This shaft makes the second reduction in the drive that rolls a robot's forearm. Stations are in mm from its rear end.

- Ball bearings, 17 mm bore and 10 mm wide, at 0 to 10 and 112 to 122. The front one floats on a spring.
- Input wheel with a 27 mm long bore, at 10 to 37.
- Output wheel: module 2, 112 teeth, 129 mm away, at 72 to 105. It is split across its width into two halves of 16.5 mm, which bear on opposite flanks to remove play, so one half takes all the load in each direction.
- Torque on the output wheel: 450 N m at peak. Speed of this shaft: 275 rpm.
- Oil bath; 400 a year.

The centre distance leaves 17 teeth, the fewest that a standard hob cuts without undercut. The peak tooth force is 450 / 0.112 = 4.0 kN on a single 16.5 mm half, about 400 MPa at the root by Lewis. That calls for case-hardened 16MnCr5.

The root circle is 29 mm. A separate pinion on a 23 mm shaft would have 3 mm of metal under its teeth, so I cut the teeth into the shaft itself. They are 37 mm long and pass the split wheel by 2 mm at each end.

Beside them the shaft is 23 mm thick, below the root, so the hob runs out freely. Those parts also form the shoulders for the input wheel at 37 mm and the front bearing at 112 mm. The ends are 17 mm. The rear one carries the pressed-on wheel, where 68 N m gives 71 MPa of shear.

It is turned between chuck and centre, hobbed and hardened, and its journals are ground.

The part in CadQuery (millimetres):

```python
"""Countershaft, along z. Its teeth start at z = 0, so its rear end is at z = -70 and its front end at z = 52."""

import math
import cadquery as cq

LEAD_IN = 0.5  # chamfer on seats and shaft ends

module, teeth, width = 2, 17, 37
thinning = 0.05  # of each tooth, in modules
pitch_radius = module * teeth / 2
backlash = thinning * module


def polar(radius, angle):
    return radius * math.cos(math.radians(angle)), radius * math.sin(math.radians(angle))


def turned(d, start, end):
    """A cylinder along z with a lead-in at both ends."""
    return (
        cq.Workplane("XY", origin=(0, 0, start))
        .circle(d / 2)
        .extrude(end - start)
        .faces("<Z or >Z")
        .edges()
        .chamfer(LEAD_IN)
    )


def flank_angle(radius):
    """Half the angle of an involute tooth at that radius, in degrees."""
    pressure = math.radians(20)
    roll = math.acos(min(1, pitch_radius * math.cos(pressure) / radius))
    return math.degrees(
        (math.pi * module / 2 - backlash) / (2 * pitch_radius)
        + math.tan(pressure) - pressure - math.tan(roll) + roll
    )


def tooth_outline():
    root, tip = pitch_radius - 1.25 * module, pitch_radius + 1.05 * module
    foot = max(root, pitch_radius * math.cos(math.radians(20)))
    radii = [foot, (foot + tip) / 2, tip]
    half = [flank_angle(r) for r in radii]
    step = 360 / teeth
    outline = cq.Workplane("XY").moveTo(*polar(foot, -half[0]))
    for k in range(teeth):
        rise, fall = ([polar(r, k * step + side * a) for r, a in zip(radii, half)] for side in (-1, 1))
        outline = (
            outline.threePointArc(rise[1], rise[2])
            .lineTo(*fall[2])
            .threePointArc(fall[1], fall[0])
            .lineTo(*polar(root, k * step + half[0]))
            .lineTo(*polar(root, (k + 1) * step - half[0]))
            .lineTo(*polar(foot, (k + 1) * step - half[0]))
        )
    return outline.close()


gear = tooth_outline().extrude(width).intersect(turned(module * (teeth + 2), 0, width))

result = turned(17, -70, 52).union(turned(23, -33, 42)).union(gear)
```
